Design the housing of a vane pump's first stage, 600 a year. Datum: shaft axis at the front face; (across, up), mm.

The rotor is 119.95 across and 149.9 long, with 0.05 free at each end, 0.025 above and 20.025 below. Vanes rub the bore.

Cover and rear plate each take M10 bolts at (±65, 58), (0, -93) and 6 mm dowels at (±74, 24); M6 screws enter the rear at (±71, 41).

From above: a G1 intake pipe at -50 across, 78 back, ending 69 up, threaded for 16; an M10 x 1 oil jet at -40, 48 back, over a check ball whose spring stands 58 up, feeding the cover at (-40, 66); an M8 lifting eye at 8, 138 back; two exhaust flaps over 26, at 55 and 110 back, each with two M5 screws at -6 across, 8 in front and behind. Gas also leaves through a groove in the rear plate that starts at (46, 56), 35° from top about (0, -10).

It slides through an opening of radius 86 about (0, -10), 100 up, notched to a 14 radius about (0, -93). Oil: 10 to 70 °C.

Vanes need a hard-wearing, oil-holding bore, and the rotor a stable one. Grey cast iron gives both. The block is sand cast round a core, then bored, ground on both ends and honed.

Rotor and clearances fix the bore: 119.95 + 0.025 + 20.025 = 140 mm, centred 10 mm below the shaft. The length is 150 mm. A 14 mm wall follows the bore below, and a lug holds the lowest bolt.

Above, the casting is square. This gives metal for the upper bolts and dowels, and a flat deck 85 mm up, where the intake pipe's 16 mm thread ends. Intake, exhausts, oil pocket and lifting thread are all drilled from this one face.

Two 14 mm exhaust holes break into the bore under the flaps. A 20 mm pocket in the rear face, cut open by the bore, leads gas to the next plate. The 84 mm outside radius leaves 2 mm in the opening.

The model, in build123d:

```python
"""First stator."""

import math
from build123d import *

G1_8 = (9.728, 0.907)
G3_8 = (16.662, 1.337)
G1_2 = (20.955, 1.814)
G3_4 = (26.441, 1.814)
G1 = (33.249, 2.309)
M8_FINE = (8, 1)
M10_FINE = (10, 1)
M12_FINE = (12, 1)
M24_FINE = (24, 1.5)
M30_FINE = (30, 1.5)
PITCH = {4: 0.7, 5: 0.8, 6: 1, 8: 1.25, 10: 1.5, 12: 1.75}
CORE = {G1_8: 8.8, G3_8: 15.3, G1_2: 19.1, G3_4: 24.6, G1: 30.9, M8_FINE: 7, M10_FINE: 9, M12_FINE: 11, M24_FINE: 22.5, M30_FINE: 28.5, 4: 3.3, 5: 4.2, 6: 5, 8: 6.8, 10: 8.5, 12: 10.2}  # tap drills
DRILL_POINT = 118
DRAFT, CAST_STOCK = 1, 3
TANK_L = 270
RISER_AT = (-58, -50)
BORE = 140
OFFSET = 10
STAGE_1 = 150
STATOR_R, STATOR_TOP, STATOR_CORNER, LUG_R = 84, 85, 8, 12
COVER_GASKET = 1
STAGE_1_X = -TANK_L / 2 - COVER_GASKET
TIE_BOLTS, TIE_THREAD = [(-65, 58), (65, 58), (0, -93)], 22
DOWELS, DOWEL_D, DOWEL_L = [(-74, 24), (74, 24)], 6, 16
DOWEL_ROOM = DOWEL_L / 2 + 1
STATOR_SCREWS = [(-71, 41), (71, 41)]
STATOR_SCREW_THREAD = 16
TRANSFER_ANGLE = 35
PORT_R, PORT_D, PORT_DEEP = 76, 20, 20
INLET_D, EXHAUST_D, EXHAUST_Y = 25, 14, 26
EXHAUST_1 = (55, 110)
INLET_AT, INLET_DEEP, INLET_THREAD, EXHAUST_DEEP = (RISER_AT[0] - STAGE_1_X, RISER_AT[1]), 68, 18, 38
EYE_AT = (138, 8)
EYE_THREAD = 15
FEED_PORT = (-40, 66)
FEED_PORT_D = 5
FEED_ALONG = 48
FEED_POCKET = (FEED_ALONG, FEED_PORT[0])
FLAP_SCREWS, FLAP_THREAD = [(-8, -6), (8, -6)], 10
BALLAST_THREAD = 10
BALL_POCKET = 27
UP, UNDER = (Align.CENTER, Align.CENTER, Align.MIN), (Align.CENTER, Align.CENTER, Align.MAX)


def polar(r, angle, centre=(0, 0)):
    return (centre[0] + r * math.cos(math.radians(angle)), centre[1] + r * math.sin(math.radians(angle)))


def outline(points, plane=Plane.XY):
    """A closed outline; a third number rounds that corner."""
    with BuildSketch(plane) as sketch:
        with BuildLine():
            Polyline(*[p[:2] for p in points], close=True)
        make_face()
        for u, v, r in (p for p in points if len(p) == 3):
            fillet(sketch.vertices().sort_by_distance((u, v, 0))[0], r)
    return sketch.sketch


def half_section(*points):
    """(radius, z) corners of a turned piece."""
    return outline(points, Plane.XZ)


def face_up(z):
    return Plane.XY.offset(z)


def drill(plane, places, d, depth):
    """Holes into the face at plane; a negative depth goes in from underneath."""
    with Locations(plane), Locations(*places):
        Cylinder(d / 2, abs(depth), align=UNDER if depth > 0 else UP, mode=Mode.SUBTRACT)


def blind(plane, places, d, depth):
    """Holes that end in the drill's point."""
    tip = depth + math.copysign(d / 2 / math.tan(math.radians(DRILL_POINT / 2)), depth)
    hole = revolve(half_section((0, 0), (d / 2, 0), (d / 2, -depth), (0, -tip)), Axis.Z, mode=Mode.PRIVATE)
    with Locations(plane), Locations(*places):
        add(hole, mode=Mode.SUBTRACT)


def thread_of(size):
    """(major diameter, pitch); a plain number is a coarse metric thread."""
    return size if isinstance(size, tuple) else (size, PITCH[size])


def tap(plane, places, size, depth):
    """Blind tapped holes, drilled three pitches deeper."""
    d, pitch = thread_of(size)
    drill(plane, places, d, depth)
    blind(plane, places, CORE[size], depth + math.copysign(3 * pitch, depth))


def lean(height):
    """What draft takes off a cast wall of that height."""
    return height * math.tan(math.radians(DRAFT))


def shield(r, top, corner, lug=0, inward=0):
    """Round below about the stator's bore, square above, with a lug for the lowest tie bolt; the sides lean inward."""
    shoulder = r - inward
    with BuildSketch() as sketch:
        with BuildLine():
            Polyline((r, -OFFSET), (shoulder, top), (-shoulder, top), (-r, -OFFSET))
            ThreePointArc((-r, -OFFSET), (0, -OFFSET - r), (r, -OFFSET))
        make_face()
        fillet(sketch.vertices().group_by(Axis.Y)[-1], corner)
        if lug:
            with Locations(TIE_BOLTS[-1]):
                Circle(lug)
            fillet([v for v in sketch.vertices() if v.Y < -r and abs(math.hypot(v.X, v.Y + OFFSET) - r) < 0.001], 6)
    return sketch.sketch


def stator_outline():
    """Stators and plates as cast, before the deck is milled."""
    top = STATOR_TOP + CAST_STOCK
    return shield(STATOR_R, top, STATOR_CORNER, LUG_R, lean(top + OFFSET))


DECK = Plane((0, STATOR_TOP, 0), (0, 0, 1), (0, 1, 0))  # a stator's top: (along the shaft, across)


def transfer(r, side):
    """A place on the way between the stages: side 1 leaves the first, -1 enters the second."""
    return polar(r, 90 - side * TRANSFER_ANGLE, (0, -OFFSET))


def make_block(length, taper):
    """A casting of the pumping unit with its deck milled; one that is moulded flat tapers along the shaft."""
    with BuildPart() as block:
        extrude(stator_outline(), length, taper=taper)
        split(bisect_by=DECK, keep=Keep.BOTTOM)
    return block.part


def exhaust_ports(along):
    return [(x, EXHAUST_Y) for x in along]


def flap_screws(along):
    return [(x + u, v) for x in along for u, v in FLAP_SCREWS]


def make_stator(length, taper, ports, side):
    with BuildPart() as stator:
        add(make_block(length, taper))
        drill(face_up(length), [(0, -OFFSET)], BORE, length)  # honed
        blind(face_up(length), DOWELS, DOWEL_D, DOWEL_ROOM)
        blind(Plane.XY, DOWELS, DOWEL_D, -DOWEL_ROOM)
        drill(DECK, exhaust_ports(ports), EXHAUST_D, EXHAUST_DEEP)
        tap(DECK, flap_screws(ports), 5, FLAP_THREAD)
        blind(face_up(length if side > 0 else 0), [transfer(PORT_R, side)], PORT_D, side * PORT_DEEP)  # the bore cuts this port open
    return stator.part


def ball_pockets(places):
    """Tapped holes in a deck, each with room for a check ball and its spring."""
    drill(DECK, places, M10_FINE[0], BALLAST_THREAD + 2)
    drill(DECK, places, CORE[M10_FINE], BALL_POCKET)


with BuildPart() as stator:
    add(make_stator(STAGE_1, 0, EXHAUST_1, 1))
    tap(Plane.XY, TIE_BOLTS, 10, -TIE_THREAD)
    tap(face_up(STAGE_1), TIE_BOLTS, 10, TIE_THREAD)
    tap(face_up(STAGE_1), STATOR_SCREWS, 6, STATOR_SCREW_THREAD)
    tap(DECK, [EYE_AT], 8, EYE_THREAD)
    ball_pockets([FEED_POCKET])
    drill(Plane.XY, [FEED_PORT], FEED_PORT_D, -FEED_ALONG)
    drill(DECK, [INLET_AT], G1[0], INLET_THREAD)  # G1
    drill(DECK, [INLET_AT], CORE[G1], INLET_THREAD + 2 * G1[1])
    drill(DECK, [INLET_AT], INLET_D, INLET_DEEP)

result = stator.part
```
